The seat is the top plate of a welded, wheeled truck that carries one end of a 4 m gantry beam. Take the middle of its top face as datum, y along the rails. The truck's side plates stand 280 mm apart inside, with their top edges 3 mm below that face, and sloping cover plates meet the seat at y = ±200. The beam's foot, 250 x 400 x 20 mm, lies on top, with eight 18 mm holes for M16 x 40 bolts at x = ±30 and ±90, y = ±180. It is shifted in that play to square the gantry. The joint carries about 6 kN downward. If the far truck sticks, the near drive's peak thrust of 6.4 kN adds a moment of 25.6 kN m about the vertical before it trips. One goes into each of 100 machines a year.

Since the foot is shifted in its holes, friction alone holds the joint. The worst moment puts about 25.6 / (8 x 0.19 m) = 16.8 kN on each bolt. A class 8.8 bolt clamps with about 80 kN at most, which at a friction of 0.2 holds 16 kN, so the foot can slip. The designer of the travel drives is therefore asked to limit their torque, before the machine runs, to their rated thrust of 3.2 kN each. That halves the moment to 12.8 kN m and the force on each bolt to 8.4 kN, which 42 kN of clamping holds. For this the foot must lie flat and the bolts need full thread. The torque limit is a setting in both servo drives of every machine, and the seat keeps its shape. The two drives together still push with 6.4 kN, which speeds up the gantry of about 1450 kg at 4.4 m/s2 at most, as the motors' own rotors take a share of the thrust.

The seat is S235 plate, laser cut to 280 x 400 mm to fit between the sides. Welding pulls it out of flat, so its face is milled on the finished truck, and the holes are drilled and tapped there too. The sides end 3 mm lower, which keeps them clear of the cutter. The finished thickness is 20 mm: an M16 x 40 bolt through a 20 mm foot leaves 20 mm, and all of it finds thread. A 140 mm hole in the middle stays clear of every bolt. The seat is painted with the truck, but its milled face is masked, as paint would spoil the friction.

CAD program (FreeCAD, mm):

```python
"""Main truck seat. The origin is the middle of its underside, 20 mm below the brief's datum."""

import FreeCAD as App
import Part
from FreeCAD import Vector

truck_width = 300
seat_l = 400
side_t = 10
seat_t = 20
seat_bolts = [(x, y) for x in (-90, -30, 30, 90) for y in (-180, 180)]


def drill(points, d, depth):
    """Holes of diameter d, up from the underside."""
    return [Part.makeCylinder(d / 2, depth, Vector(x, y, 0)) for x, y in points]


half = truck_width / 2 - side_t
seat = Part.makeBox(2 * half, seat_l, seat_t, Vector(-half, -seat_l / 2, 0))
holes = drill(seat_bolts, 16, seat_t) + drill([(0, 0)], 140, seat_t)

result = seat.cut(holes)
Part.show(result)
```
